Behind the heater of a soldering iron sits a part that passes a spring's push forward, carries the earth and keeps heat out of the handle. The tip runs at up to 450 °C.

Measure from the heater's rear face. The heater has a round tail, 5 mm in diameter and 6 mm long, to be crimped. A spring, 7 mm outside, pushes with 28 N at 35 mm. From 24 mm back, the surrounding bore is 7.3 mm and should guide the part. Heater leads run through the middle in a 4 mm glass sleeve.

A 2 mm screw points in from one side at 31.75 mm, ending 2.25 mm from the axis. It must stop the part turning, and keep it from falling out when the tip is removed: allow 0.8 mm forward and 0.5 mm back for expansion.

Heat flow depends on metal area and conductivity, so this is a thin tube of 304 stainless: 6 mm outside, 5 mm bore, 35 mm long. Between crimp and head are 17 mm of 0.5 mm wall. With 300 K across it, 20 W/mK × 8.6 mm² passes about 3 W. The stress from 28 N is 28/8.6 = 3 MPa, so the load does not set the wall.

The rear 12 mm is a head of 7.2 mm diameter. It slides in the 7.3 mm bore, gives the spring a broader face, and has a 1.1 mm wall for the screw to work against. Its rear edge is chamfered 0.3 mm.

A slot 2.5 mm wide goes through one side of the head only. Its length is 2 + 0.8 + 0.5 = 3.3 mm, placed so the screw has the asked travel each way. The part is turned from bar, then the slot is milled.

The part in build123d (millimetres):

```python
"""Heater stem. A thin wall that keeps the heat from the handle and passes the spring's push to the heater. Its head slides in the nipple, the part with the surrounding 7.3 mm bore."""

from build123d import *

LEAD_IN = 0.3
EARTH_SPRING = (1, 7, 9.5, 13, 5)  # 28 N on the tip's seat
NIPPLE_S = 69
PILOT_L = 5
NIPPLE_THREAD_L = 5.5
CHAMBER_L = 20.5
HEATER_S = 23
HEATER_L = 22
EARTH_SPRING_S = NIPPLE_S + CHAMBER_L - EARTH_SPRING[2]
STEM_D, STEM_BORE, STEM_HEAD_D, STEM_HEAD_L = 6, 5, 7.2, 12
STEM_S = HEATER_S + HEATER_L
STEM_L = EARTH_SPRING_S - STEM_S
KEEPER_S = NIPPLE_S + PILOT_L + NIPPLE_THREAD_L / 2
KEEPER_D = 2
STEM_SLOT_W, STEM_FLOAT, STEM_GROWTH = 2.5, 0.8, 0.5  # the stem's travel forward with the tip removed, and back when hot


def half_section(points):
    """Half the section of a round piece, from (diameter, z) corners."""
    with BuildSketch(Plane.XZ) as section:
        Polygon(*[(d / 2, z) for d, z in points], align=None)
    return section.sketch


STEM_PROFILE = [(STEM_D, 0), (STEM_D, STEM_L - STEM_HEAD_L), (STEM_HEAD_D, STEM_L - STEM_HEAD_L), (STEM_HEAD_D, STEM_L - LEAD_IN), (STEM_HEAD_D - 2 * LEAD_IN, STEM_L)]
STEM_SLOT_Z, STEM_SLOT_L = KEEPER_S - STEM_S + (STEM_FLOAT - STEM_GROWTH) / 2, KEEPER_D + STEM_FLOAT + STEM_GROWTH

with BuildPart() as stem:
    revolve(half_section([*STEM_PROFILE, (STEM_BORE, STEM_L), (STEM_BORE, 0)]), Axis.Z)
    with BuildSketch(Plane.XZ):
        with Locations((0, STEM_SLOT_Z)):
            SlotOverall(STEM_SLOT_L, STEM_SLOT_W, rotation=90)
    extrude(amount=STEM_HEAD_D, mode=Mode.SUBTRACT)

result = stem.part
```
